- First segment of a prosthetic index finger, closed by a line and opened by a doubled elastic.
- Datum: the knuckle pin; X along the finger, Z to its back. The tip's pin is at X 39. Both pins are 1.75 mm with 3.8 mm heads.
- The palm's lug is 6.4 mm wide and reaches X 9.5. Its bore is 2.1 mm, loose on the pin, so that the stops bear before the pin does. Its nose is flat underneath at Z −1.4 from X 5.9. Beside it, shelves at Z −0.55 run from X −4.3 to −7.3, out to |Y| 6.5.
- The tip has a tongue 6.4 mm wide and a hood ending at X 33.7.
- Travel: 80° at the knuckle, 90° at the tip. When closed, the segment's underside meets a face of the palm 4.25 mm from the knuckle pin, and a face of the tip 4.8 mm from the tip's pin.
- The 0.6 mm line comes from X −5.8, Z −7.6. The 1.2 mm elastic passes at Z 8 over the knuckle and Z 6.3 over the tip's pin.
- Load: 20 N toward the back at X 76.
- Keep within |Y| 11. 30 a year.

The 20 N push is the hard case, because the knuckle pin alone is thin. The segment takes it on the palm's own faces. A ledge in the fork bears under the lug's nose with 20 × 81.7 / 13.75 = 119 N, and two spurs behind the cheeks press on the shelves with 99 N. Each spur is 2.65 mm wide and 4.6 mm high at its root, which gives about 10 MPa.

It is printed in PLA, standing on end. The spurs and ears are thus loaded across the layers, which a test push has to prove.

Both forks are 7.1 mm wide, for 0.35 mm of play a side. The knuckle's cheeks span 17.6 mm and the ears at the tip 14.8 mm. The ears end behind in a shoulder at X 33.5, which stops the hood. The pin bores are drilled to 1.8 mm, snug on the pins, with shallow seats for their heads.

A drilled 2.2 mm channel leads the line through the belly. A flat channel, 3.2 × 2 mm, takes both strands of the elastic under the back.

The part in CadQuery (millimetres):

```python
"""Index proximal."""

import math
import cadquery as cq

LENGTH, BACK = 39, 9.5
ROOT_HALF, CHEEK_R = 8.8, 4.2  # the fork round the knuckle pin
EAR_HALF, EAR_R, EAR_UNDER, EAR_FORK = 7.4, 4.2, 4.6, 9.6  # the fork that carries the tip
STOP_LEVER = 7.5  # from the knuckle pin to the end of the flat under the cheeks, which is the closing stop
RELIEF = 1.3  # cheeks are rounded by so much more than they stand off their pins, and so touch only at the stops
SHOULDER = 5.5  # extension stop, behind the tip's pin
TONGUE_HALF = 3.2
SIDE_PLAY = 0.35
STOP_GAP = 0.05
FORK_GAP = 3
WEB_R = 2.6
LEDGE = [(4.5, -4.4), (6.6, -1.4)]
SPUR_REACH, SPUR_Z, SPUR_HALF, SPUR_NOSE, SPUR_ROOT = 7, -0.5, 6.2, 1.8, 4.6  # behind the pin; its underside; its outer face; its height at both ends
CHEEK_BACK_R, CHEEK_GAP = 6.5, 0.25  # a finger's cheeks are rounded behind, and stand clear of the palm
PIN_HEAD_D = 3.8
PIN_SINK = 0.4
SNUG_BORE = 1.8
STRIP_HALF, STRIP_STEP = 4.8, 0.6
HOOD_CORD_Z = 6.3
BELLY, BELLY_ENTRY, BELLY_EXIT = 9, (13.5, -5.8), (6.5, -0.8)  # depth under the pins; the channel's ends, before the knuckle pin and behind the tip's
TENDON_GROOVE = 2.8
GROOVE_Z = -4.5
CLEAR = 12  # a cut that goes so far from the pin clears any digit
CHANNEL_D = 2.2
CORD_WAY = (3.2, 2)


def curve(table):
    """A smooth function through {x: y} that never overshoots, and stays level beyond its ends."""
    xs, ys = zip(*sorted(table.items()))
    rates = [(ys[k + 1] - ys[k]) / (xs[k + 1] - xs[k]) for k in range(len(xs) - 1)]
    slopes = [rates[0], *(2 * p * q / (p + q) if p * q > 0 else 0 for p, q in zip(rates, rates[1:])), rates[-1]]

    def at(x):
        x = min(max(x, xs[0]), xs[-1])
        k = min(sum(p <= x for p in xs), len(xs) - 1) - 1
        h = xs[k + 1] - xs[k]
        t = (x - xs[k]) / h
        return (1 + 2 * t) * (1 - t) ** 2 * ys[k] + t * (1 - t) ** 2 * h * slopes[k] + t * t * (3 - 2 * t) * ys[k + 1] + t * t * (t - 1) * h * slopes[k + 1]
    return at


def ramp(x, start, end):
    """Rises smoothly from 0 at start to 1 at end."""
    t = min(max((x - start) / (end - start), 0), 1)
    return t * t * (3 - 2 * t)


def bulge(angle, fullness):
    """A point of the unit superellipse: fullness 2 is a circle, 4 nearly a square."""
    c, s = math.cos(angle), math.sin(angle)
    r = (abs(c) ** fullness + abs(s) ** fullness) ** (-1 / fullness)
    return r * c, r * s


def rod(start, end, d):
    way = cq.Vector(end) - cq.Vector(start)
    return cq.Workplane(cq.Plane(origin=start, normal=way)).circle(d / 2).extrude(way.Length)


def cord_way(start, end):
    """The flat channel for the two strands of an elastic."""
    way = cq.Vector(end) - cq.Vector(start)
    plane = cq.Plane(origin=start, xDir=(0, 1, 0), normal=way)
    return cq.Workplane(plane).slot2D(*CORD_WAY).extrude(way.Length)


def outline(plane, corners):
    """A closed outline through (x, y) or (x, y, corner radius); the first corner is sharp."""
    profile = plane.moveTo(*corners[0])
    for k, (x, y, *radius) in enumerate(corners[1:], 1):
        if not radius:
            profile = profile.lineTo(x, y)
            continue
        r = radius[0]
        corner = cq.Vector(x, y)
        back = (cq.Vector(*corners[k - 1][:2]) - corner).normalized()
        ahead = (cq.Vector(*corners[(k + 1) % len(corners)][:2]) - corner).normalized()
        half = back.getAngle(ahead) / 2
        start = corner + back * (r / math.tan(half))
        middle = corner + (back + ahead).normalized() * (r / math.sin(half) - r)
        end = corner + ahead * (r / math.tan(half))
        profile = profile.lineTo(start.x, start.y).threePointArc((middle.x, middle.y), (end.x, end.y))
    return profile.close()


def slab(corners, y0, y1):
    """A side profile of (x, z) or (x, z, corner radius), from y0 to y1."""
    return outline(cq.Workplane("XZ", origin=(0, y0, 0)), corners).extrude(y0 - y1)


def digit_section(x, half, low, high, step_z):
    """A full, round belly up to the step; above it the flat strip of a proximal segment."""
    fullness, step_y = 3, min(STRIP_HALF + 0.4, 0.7 * half)
    mid = low + (step_z - low) * 0.5
    rise = (1 - (step_y / half) ** fullness) ** (1 / fullness)
    top = math.atan2(rise, step_y / half)
    unit = [bulge(top - (math.pi + 2 * top) * k / 14, fullness) for k in range(15)]
    belly = [
        cq.Vector(x, half * c, mid + s * ((step_z - mid) / rise * ramp(s, -0.6, 0.4) + (mid - low) * (1 - ramp(s, -0.6, 0.4))))
        for c, s in unit
    ]
    corners = [belly[-1], cq.Vector(x, 0.4 - step_y, high), cq.Vector(x, step_y - 0.4, high), belly[0]]
    return cq.Wire.assembleEdges([
        cq.Edge.makeSpline(belly, parameters=list(range(len(belly)))),
        *(cq.Edge.makeLine(p, q) for p, q in zip(corners, corners[1:])),
    ])


def digit_body(rows, count=26):
    """The loft through rows (x, half width, underside, back, step), at even steps along its skin."""
    run = [0]
    for a, b in zip(rows, rows[1:]):
        run.append(run[-1] + math.hypot(b[0] - a[0], max(abs(q - p) for p, q in zip(a[1:], b[1:]))))
    columns = [curve(dict(zip(run, column))) for column in zip(*rows)]
    sections = [digit_section(*(c(run[-1] * k / count) for c in columns)) for k in range(count + 1)]
    return cq.Workplane(obj=cq.Solid.makeLoft(sections))


def proximal_rows():
    n, w, h, r = LENGTH, ROOT_HALF, BACK, CHEEK_R
    rows = [
        (-r - 0.5, w - 1.6, -4.6, h - 3.2),
        (-r + 1.2, w - 0.6, -5.4, h - 1.9),
        (0.5, w, -5.8, h - 1.2),
        (9, w, -7.4, h),
        (0.42 * n, w, -BELLY, h),
        (0.62 * n, w - 0.7, -7.4, h - 0.4),
        (n - 9, EAR_HALF + 0.3, -5.3, 8.9),
        (n, EAR_HALF, -6, 8.3),
        (n + 5, EAR_HALF - 1, -6, 7.5),
    ]
    return [(*row, row[3] - STRIP_STEP) for row in rows]


def proximal_side():
    """The side profile that trims the loft: cheeks round the knuckle pin, the shoulder, and the ears round the tip's pin."""
    n, r = LENGTH, CHEEK_R
    return [
        (12, 16),
        (6, BACK + 1),
        (CHEEK_GAP - r, BACK + 1, CHEEK_BACK_R),
        (CHEEK_GAP - r, -r, r + RELIEF),
        (STOP_LEVER, -r),
        (STOP_LEVER + 4.2, -r - 3.6),
        (STOP_LEVER + 6, -13),
        (n - 18, -13),
        (n - 9, -EAR_UNDER, 3),
        (n + EAR_R, -EAR_UNDER, EAR_R + 0.9),
        (n + EAR_R, EAR_R - 0.6, 3.4),
        (n - SHOULDER, EAR_R + 1.4),
        (n - SHOULDER, 16),
    ]


def tendon_in_proximal():
    """Where the tendon enters and leaves the belly."""
    entry = cq.Vector(BELLY_ENTRY[0], 0, BELLY_ENTRY[1])
    leave = cq.Vector(LENGTH - BELLY_EXIT[0], 0, BELLY_EXIT[1])
    return entry - (leave - entry).normalized(), leave


def tendon_groove(start, end):
    """Open below, so that the tendon can stand off as the knuckle closes."""
    return slab([(start, GROOVE_Z), (end, GROOVE_Z), (end, -CLEAR), (start, -CLEAR)], -TENDON_GROOVE / 2, TENDON_GROOVE / 2)


def spur(side):
    """Behind a finger's cheek, beside the lug."""
    corners = [(-2, SPUR_Z), (-SPUR_REACH, SPUR_Z), (0.3 - SPUR_REACH, SPUR_Z + SPUR_NOSE), (-CHEEK_R, SPUR_Z + SPUR_ROOT), (-2, SPUR_Z + SPUR_ROOT)]
    return slab(corners, side * (TONGUE_HALF + SIDE_PLAY), side * SPUR_HALF)


def spot_face(x, half, side):
    """A flat seat for a pin's head."""
    return rod((x, side * (half - PIN_SINK), 0), (x, side * (half + 2), 0), PIN_HEAD_D + 0.4)


def make_proximal():
    n, r, slot = LENGTH, CHEEK_R, TONGUE_HALF + SIDE_PLAY
    fork_depth = BACK + FORK_GAP
    (heel_x, heel_z), (ledge_x, ledge_z) = LEDGE

    fork = [
        (-r - 1, slot + WEB_R - 0.2),
        (-r - 1, 0.2 - slot - WEB_R),
        (-r + WEB_R - 0.6, -slot, 3),
        (fork_depth, -slot, 2.4),
        (fork_depth, slot, 2.4),
        (-r + WEB_R - 0.6, slot, 3),
    ]
    ledge = [(heel_x, -16), (heel_x, heel_z), (ledge_x, ledge_z - STOP_GAP), (20, ledge_z - STOP_GAP), (20, -16)]
    lug_room = (
        outline(cq.Workplane("XY", origin=(0, 0, -15)), fork)
        .extrude(30)
        .cut(slab(ledge, -CLEAR, CLEAR))
    )

    tongue_room = [(n - SHOULDER, 2.4), (n - EAR_FORK, -2), (n - EAR_FORK, -CLEAR), (n + 8, -CLEAR), (n + 8, CLEAR), (n - SHOULDER + 0.01, CLEAR)]
    proximal = (
        digit_body(proximal_rows())
        .intersect(slab(proximal_side(), -CLEAR, CLEAR))
        .cut(lug_room)
        .union(spur(1))
        .union(spur(-1))
        .cut(tendon_groove(0, BELLY_ENTRY[0]))
        .cut(slab(tongue_room, -slot, slot))
    )

    # the elastic runs under the back, the tendon through the belly
    elastic = cord_way((fork_depth - 1, 0, BACK - 2.4), (n - SHOULDER + 1, 0, HOOD_CORD_Z))
    proximal = proximal.cut(elastic).cut(rod(*tendon_in_proximal(), CHANNEL_D))

    for x, half in ((0, ROOT_HALF), (n, EAR_HALF)):
        proximal = proximal.cut(rod((x, -CLEAR, 0), (x, CLEAR, 0), SNUG_BORE))
        for side in (1, -1):
            proximal = proximal.cut(spot_face(x, half, side))
    return proximal


result = make_proximal()
```
